- Carries one end of a pool floor robot, as one of a pair on a common pin.
- Datum: the middle of the roller on the pin's axis.
- Pin: stainless, 4 mm, fixed; the roller turns on it.
- Floor: 21.5 mm below the axis.
- Ears of the tray stand 6.1 mm to each side at the axis, and 5.9 mm near the roller's top.
- The bay's roof is 26 mm above the axis, its end wall 26 mm behind.
- Turns at about 80 rpm, under water, with sand about and no grease.
- Takes 50 N when the full robot is set down on one pair.
- Needed: 120,000 a year.

With no grease and a steel pin, I want a plastic that runs wet on its own: acetal. The bore is 4.26 mm, loose enough for fine grit to wash through, and 50 N on 4 × 10.2 mm is only 1.2 MPa. The width of 11 mm leaves 0.6 mm to each ear at the axis.

A solid disc of 43 mm would sink in the middle as it cools. So I mould a rim about 3 mm thick, a 2 mm web and a slim hub, with five spokes on each side. The tread is crowned by 0.3 mm with 3 mm corners. That gives the mould its draft from a parting line in the middle, and the roller doesn't run on a sharp edge.

The part in CadQuery (millimetres):

```python
"""Roller."""

import cadquery as cq

DRAFT = 1
ROLLER_R = 21.5
ROLLER_W = 11
ROLLER_PIN = (4, 50)
ROLLER_SPOKES = 5

half, bore = ROLLER_W / 2, ROLLER_PIN[0] / 2 + 0.13
upper = [(bore, half - 0.4), (bore + 0.4, half), (4.4, half), (4.5, 1), (18, 1), (18.2, half), (ROLLER_R - 0.3, half)]

roller = (
    cq.Workplane("XZ")
    .polyline(upper + [(ROLLER_R, 0)] + [(r, -z) for r, z in upper[::-1]])
    .close()
    .revolve(360, (0, 0), (0, 1))
    # the two outer rims of the tread
    .edges("%CIRCLE")
    .edges(cq.selectors.RadiusNthSelector(-2))
    .fillet(3)
)

# drafted spokes, from 3.5 to 19 along the radius
spokes = (
    cq.Workplane("XY")
    .polarArray((3.5 + 19) / 2, 18, 360, ROLLER_SPOKES)
    .rect(19 - 3.5, 2.2)
    .extrude(half - 0.6, taper=DRAFT)
)

result = roller.union(spokes).union(spokes.mirror("XY"))
```
